- Stiffens the edge of a drone's thin domed cover and holds the parts of its twist lock.
- Datum: centre of the ring's underside, z up.
- Cover: 1 mm polycarbonate with a skirt at 45°. The skirt's inner face has a radius of 216.1 mm at z = 0 and closes in by 1 mm for each mm upward.
- Below: a soft foam strip, 416 to 428 mm in diameter, that pushes up with 40 N in all.
- Three headed studs with M3 threads stand at radius 194 mm, at 90, 210 and 330°. They hold the cover down.
- A locking plunger, M8 × 1, stands at radius 194 mm, at 75°.
- Outdoors, -10 to 55 °C.
- One per aircraft, 200 a year.

Polycarbonate is the obvious choice: the ring then expands with the cover that it is bonded to. I rout it from 2 mm sheet.

The rim is 431 mm across outside and 408 mm inside, so it covers the whole foam strip. Its upper edge has a 1.6 mm bevel at 45°. That gives the skirt a flat bonding face instead of a line.

The studs and plunger stand further in than the rim, so four lugs reach inward to them, each 22 mm wide. A full ring as far in as the studs would only add weight. Each stud holds a third of the 40 N. At the lug's root, 10 mm away, this bends the sheet with about 133 N mm, or 9 MPa, low enough for a plastic that stays loaded. The corners at the roots have 4 mm radii.

The holes are 3.4 mm for the studs and 8.2 mm for the plunger.

The model, in CadQuery:

```python
"""Cover ring."""

import math
import cadquery as cq


def sin(degrees):
    return math.sin(math.radians(degrees))


def cos(degrees):
    return math.cos(math.radians(degrees))


def polar(radius, degrees):
    return radius * cos(degrees), radius * sin(degrees)


CLEARANCE = {3: 3.4, 4: 4.5, 5: 5.5}  # drills for metric screws
BOND = 0.2  # epoxy line, on bare or anodised faces
THIN = 2
HULL_H = 163
STUD_R = 194
STUD_ANGLES = (90, 210, 330)
GASKET_SQUEEZED = 6
COVER_T = 1
COVER_R = 222
COVER_Z = HULL_H + 1.5
COVER_RING_Z = HULL_H + GASKET_SQUEEZED
COVER_RING_BORE, COVER_RING_BEVEL, COVER_LUG_W = 408, 1.6, 22
COVER_RING_R = COVER_R - COVER_T / cos(45) - (COVER_RING_Z + THIN - COVER_RING_BEVEL - COVER_Z) - BOND
PLUNGER_LEAD = 15
PLUNGER_ANGLE = STUD_ANGLES[0] - PLUNGER_LEAD
PLUNGER = polar(STUD_R, PLUNGER_ANGLE)
PLUNGER_SEAT_D = 8.2
CORNER_R = 4

ring = (
    cq.Workplane("XY")
    .circle(COVER_RING_R)
    .extrude(THIN)
    .faces(">Z")
    .edges()
    .chamfer(COVER_RING_BEVEL)  # bonding face for the skirt
)

window = cq.Workplane("XY").circle(COVER_RING_BORE / 2).extrude(THIN)
for angle in (*STUD_ANGLES, PLUNGER_ANGLE):  # lugs
    lug = (
        cq.Workplane("XY")
        .pushPoints([polar(COVER_R, angle)])
        .slot2D(2 * (COVER_R - STUD_R) + COVER_LUG_W, COVER_LUG_W, angle)
        .extrude(THIN)
    )
    window = window.cut(lug)
window = (
    window.edges("|Z")
    .filter(
        lambda e: math.hypot(e.Center().x, e.Center().y) > STUD_R + CORNER_R
        and e.Center().x < COVER_RING_BORE / 2 - 0.01
    )
    .fillet(CORNER_R)
)

result = (
    ring.cut(window)
    .faces(">Z")
    .workplane(origin=(0, 0, 0))
    .pushPoints([polar(STUD_R, a) for a in STUD_ANGLES])
    .hole(CLEARANCE[3])
    .pushPoints([PLUNGER])
    .hole(PLUNGER_SEAT_D)
)
```
